Rough boards and textured panels are lifted by vacuum, and this soft ring makes the seal between the gripper's pad and the work.

- Outside diameter: 25 mm, fixed by the pad size.
- The sealed area must pull with 18.8 N at 0.6 bar of vacuum.
- The ring is glued by its top face to a flat plate of 25 mm diameter. From that face a round spigot of 19.9 mm diameter reaches 7 mm down inside the ring. The ring must slide freely on it.
- The spigot is a hard stop against the work. The squeeze at that point should be about 30 % of the free height.
- Steps in the work: up to 2 mm.
- Dry indoor air, 5 to 40 °C, with dust.
- It is a wearing part; new cups alone take 5,000 a year.

Air must not seep through the wall, so the foam is closed-cell. The pull sets the bore: 18.8 N at 0.06 N/mm² needs 314 mm², which is 20 mm across. That also leaves 0.1 mm of play on the spigot, so the ring slides as it is squeezed.

Only 2.5 mm of wall remains. The spigot backs its upper 7 mm, and the lower 3 mm is free to follow the work. With a free height of 10 mm, the hard stop comes at 30 % squeeze. Over a 2 mm step, the low side can still be pressed by 1 mm when the high side reaches the stop.

The ring is punched from 10 mm sheet, which is sawn from a block. The punch cuts both diameters. Both ends are plain: one for glue, one for the work.

The part in build123d (millimetres):

```python
"""Sponge ring."""

from build123d import *

pad_d, sponge_bore, sponge_h = 25, 20, 10
UP = (Align.CENTER, Align.CENTER, Align.MIN)


def add_round(d, low, high, mode=Mode.ADD):
    """A cylinder on the axis between two heights."""
    with Locations((0, 0, low)):
        Cylinder(d / 2, high - low, align=UP, mode=mode)


def cut_round(d, low, high):
    add_round(d, low, high, Mode.SUBTRACT)


with BuildPart() as ring:
    add_round(pad_d, 0, sponge_h)
    cut_round(sponge_bore, 0, sponge_h)

result = ring.part
```
